We need 3,000 covers a year for a wall-hung indoor inverter. The cover closes the case and carries the display. Measure x from the case's middle, y from the battery end, z from the wall.

- End panels, 517 apart overall: tops at z 206, 175 wide, then 45° down to shoulders at z 198.8; sides at x ±127. M4 nuts at y 8.5 and 504, x ±76 on top and z 78 on the sides.
- Base: floor at z 19, with 31 mm slots at y 65, 230, 340 and 455, just inside webs at x ±128.2.
- Display board: M3 x 10 press-in standoffs, for 4.2 mm holes, at x ±29, y 56, 142 and 190; window 44 x 74 at y 92; four keys, 12 across over 14.5 brims, 13.5 from y 166.5; lamps 23 from it, at 70, 205 and 290°.
- Overlay: a film, 73 x 196 about y 121, glued on top. It hides the standoffs and holds the window.
- Hot air: 5,500 mm² of side outlets, safe from a 12 mm test finger.
- Earth: the case holds 230 V, so the cover must be earthed through the end panels.

Folded sheet suits 3,000 a year, because it needs no large tool. I use 1.0 mm DC01, punched, folded and powder coated; 0.31 m² at 7.85 kg/m² comes to 2.4 kg.

- *Shape.* An inverted U follows the end panels. The four bends of its raised band, 178 wide and 7 high, also stiffen the long top between the panels.
- *Lower edges.* Four tabs a side, 29 x 6 mm, drop into the base's slots with 1 mm to spare at each end. The webs stand 0.2 mm outside them, so the sides cannot spread.
- *Screws.* Holes of 5.5 mm give M4 screws 0.75 mm all round for the scatter of several folded parts. The screws must be serrated under the head, to cut through the paint and earth the cover; plain ones may leave it unearthed.
- *Air.* Each side has 400 holes of 3 mm: 800 × 7.07 = 5,650 mm², and no finger enters.
- *Display.* The window has 0.5 mm all round. Key openings of 13.5 mm pass the caps but hold back their 14.5 mm brims.

The model, in CadQuery:

```python
"""Cover."""

import math
import cadquery as cq

CASE_W, CASE_L = 256, 518
FLOOR_Z, SHOULDER_Z, TOP_Z = 19, 200, 207
BAND_W, BAND_STEP = 178, TOP_Z - SHOULDER_Z  # raised band, its flanks at 45 degrees
COVER_T = 1.0
TAB_YS = (65, 230, 340, 455)
TAB_L = 29
TAB_H = 6
VENT_Y, VENT_Z, VENT_D = 392.5, 104.5, 3  # groups of five holes
VENT_PITCH, VENT_COUNT = (19.1, 17.4), (10, 8)
COVER_SCREW_YS, TOP_SCREW_X, SIDE_SCREW_Z = (8.5, 504), 76, 78
COVER_SCREW_HOLE = 5.5  # M4, with room for the scatter of cover, panels and base
SCREEN_Y, SCREEN_W, SCREEN_L, WINDOW_LAP = 92, 40, 70, 2
WINDOW_SIZE = (SCREEN_W + 2 * WINDOW_LAP, SCREEN_L + 2 * WINDOW_LAP)
SCREEN_OPENING, KEY_OPENING = (WINDOW_SIZE[0] + 1, WINDOW_SIZE[1] + 1), 13.5  # in the cover, roomy, as the overlay is laid to suit the keys
KEYS_Y = 166.5
KEYS_R = 13.5
LAMPS_R = 23
LAMP_ANGLES = (70, 205, 290)
DISPLAY_HOLES = [(x, y) for y in (56, 142, 190) for x in (-29, 29)]  # under the overlay
STANDOFF_D = {3: 4.2, 4: 7.1}


def polar(centre, radius, angles):
    """Points on a circle."""
    return [(centre[0] + radius * math.cos(math.radians(a)), centre[1] + radius * math.sin(math.radians(a))) for a in angles]


KEYS = polar((0, KEYS_Y), KEYS_R, (0, 90, 180, 270))
LAMPS = polar((0, KEYS_Y), LAMPS_R, LAMP_ANGLES)

MITRE = math.tan(math.radians(22.5))
BAND_X, SIDE_X = BAND_W / 2, (CASE_W - COVER_T) / 2
INNER_BAND_X = BAND_X - MITRE * COVER_T
INNER_R, OUTER_R = COVER_T, 2 * COVER_T

# Right half of the section: x, z and bend radius, along the outside and back along the inside
COVER_SECTION = [
    (BAND_X, TOP_Z, OUTER_R),
    (BAND_X + BAND_STEP, SHOULDER_Z, INNER_R),
    (CASE_W / 2, SHOULDER_Z, OUTER_R),
    (CASE_W / 2, FLOOR_Z, 0),
    (CASE_W / 2 - COVER_T, FLOOR_Z, 0),
    (CASE_W / 2 - COVER_T, SHOULDER_Z - COVER_T, INNER_R),
    (INNER_BAND_X + BAND_STEP, SHOULDER_Z - COVER_T, OUTER_R),
    (INNER_BAND_X, TOP_Z - COVER_T, INNER_R),
]
COVER_HOLES = [(KEY_OPENING, KEYS), (VENT_D, LAMPS), (STANDOFF_D[3], DISPLAY_HOLES), (COVER_SCREW_HOLE, [(side * TOP_SCREW_X, y) for side in (-1, 1) for y in COVER_SCREW_YS])]

# Folded sheet
half = [(x, z) for x, z, _ in COVER_SECTION]
cover = (
    cq.Workplane("XZ")
    .polyline(half + [(-x, z) for x, z in reversed(half)])
    .close()
    .extrude(-CASE_L)
)
for x, z, radius in COVER_SECTION:
    if radius:
        for side in (-1, 1):
            cover = cover.edges(cq.selectors.NearestToPointSelector((side * x, CASE_L / 2, z))).fillet(radius)

# Tabs
tabs = (
    cq.Workplane("XY", origin=(0, 0, FLOOR_Z))
    .pushPoints([(side * SIDE_X, y) for side in (-1, 1) for y in TAB_YS])
    .rect(COVER_T, TAB_L)
    .extrude(-TAB_H)
)
cover = cover.union(tabs)

# Openings in the top
top = cq.Workplane("XY", origin=(0, 0, TOP_Z))
cover = cover.cut(top.center(0, SCREEN_Y).rect(*SCREEN_OPENING).extrude(-COVER_T))
for d, points in COVER_HOLES:
    cover = cover.cut(top.pushPoints(points).circle(d / 2).extrude(-COVER_T))

# Vents and screw holes through both sides
vents = cq.Workplane("YZ", origin=(-CASE_W, VENT_Y, VENT_Z))
group_centres = vents.rarray(*VENT_PITCH, *VENT_COUNT).circle(VENT_D / 2).extrude(2 * CASE_W)
group_corners = (
    vents.rarray(VENT_PITCH[0] / 2, VENT_PITCH[1] / 2, 2 * VENT_COUNT[0], 2 * VENT_COUNT[1])
    .circle(VENT_D / 2)
    .extrude(2 * CASE_W)
)
side_screws = (
    cq.Workplane("YZ", origin=(-CASE_W, 0, 0))
    .pushPoints([(y, SIDE_SCREW_Z) for y in COVER_SCREW_YS])
    .circle(COVER_SCREW_HOLE / 2)
    .extrude(2 * CASE_W)
)
cover = cover.cut(group_centres).cut(group_corners).cut(side_screws)

result = cover
```
